Press this ring down over a taped inner ring, and it must grip the tape all round and stay put for a year.

Measured from the common underside, the inner ring with its tape is 233.85 mm across at its crest, about 3 mm up. Below 2.1 mm it is 232.85 mm, with a 45 degree slope between. Its top edge is rounded, about R1.6 over the tape, and lies 6 mm up; finish flush with it.

Fitted, the outside must be 241 mm within 0.5 mm, for die pickers. Both rings yield equally. Each may be 0.45 mm out either way, and at least 0.3 mm of interference must remain. The tape, 0.125 mm PVC, pulls inward and upward and must not be cut as the ring goes on. Users wipe the ring with isopropanol and reuse it. Quantity: 10,000 a year.

The mouth comes first, since it folds the tape into the joint. Its R1.5 edge opens to about 234.7 mm, wider than the 233.85 mm taped crest, so the ring starts on without scraping.

Above the lip the free inside is 232.65 mm, 1.2 mm under the taped crest. Errors of 0.45 mm on both rings leave 0.3 mm at worst. Fitting stretches the ring by 0.6 mm, so it is made 240.4 mm outside to finish at 241 mm.

The lip stands in 0.5 mm and snaps below the crest, so the tape's pull has to lift it over a step as well as overcome friction. Its corners are rounded for the tape.

Polycarbonate takes the hoop stress at the tightest fit: 1.05/232 x 2,300 MPa, about 10 MPa. Plasticiser from the PVC can crack stressed polycarbonate, so a year's storage needs a test. The ring is injection moulded, parted at the lip, its narrowest place. The inside opens by 1 degree or more both ways from there, so both mould halves pull straight off.

The part in CadQuery (millimetres):

```python
"""Outer ring."""

from math import radians, tan
import cadquery as cq

RING_JOINT = 233
RING_OD = 241
RING_H = 6
RING_DRAFT, RING_EDGE, SHOULDER_R = 1, 0.4, 1.5
LIP, LIP_ANGLE, LIP_R, CREST_Z = 0.5, 45, 0.7, 2.7  # the outer lip locks the tape under the inner crest
RING_PRESS = 1.2  # interference on the tape, across; the rings are drawn free, and take the sizes above once fitted
TAPE_T = 0.125


def lean(height, angle):
    return height * tan(radians(angle))


OUTER_PARTING = CREST_Z - lean(LIP, 90 - LIP_ANGLE) - lean(LIP_R, LIP_ANGLE / 2)


def joint_line(skin, top, draft=RING_DRAFT):
    """The rings' joint as (r, z), skin outside the inner ring: foot, root of the lip, crest, head."""
    r, z = RING_JOINT / 2 + skin, CREST_Z - lean(skin, LIP_ANGLE / 2)
    low = z - lean(LIP, 90 - LIP_ANGLE)
    return (r - LIP - lean(low, draft), 0), (r - LIP, low), (r, z), (r - lean(top - z, draft), top)


def round_off(section, *corners):
    for corner, radius in corners:
        section.reset().vertices(cq.selectors.NearestToPointSelector((*corner, 0))).fillet(radius)


joint = joint_line(TAPE_T, RING_H, -RING_DRAFT)
wall = RING_OD / 2
parting = OUTER_PARTING
radii = (SHOULDER_R, LIP_R - TAPE_T, LIP_R + TAPE_T, RING_EDGE)

top = joint[-1][1]
side = 1 if wall < RING_JOINT / 2 else -1
draft, free = side * RING_DRAFT, side * RING_PRESS / 4
joint, wall = [(r + free, z) for r, z in joint], wall + free
upper, under = (wall + lean(top - parting, draft), top), (wall + lean(parting, draft), 0)

section = cq.Sketch().polygon([*joint, upper, (wall, parting), under, joint[0]])
round_off(section, *zip(joint, radii))
for edge in (upper, under):
    section.reset().vertices(cq.selectors.NearestToPointSelector((*edge, 0))).chamfer(RING_EDGE)
section.reset()

result = cq.Workplane("XZ").placeSketch(section).revolve(360, (0, 0, 0), (0, 1, 0))
```
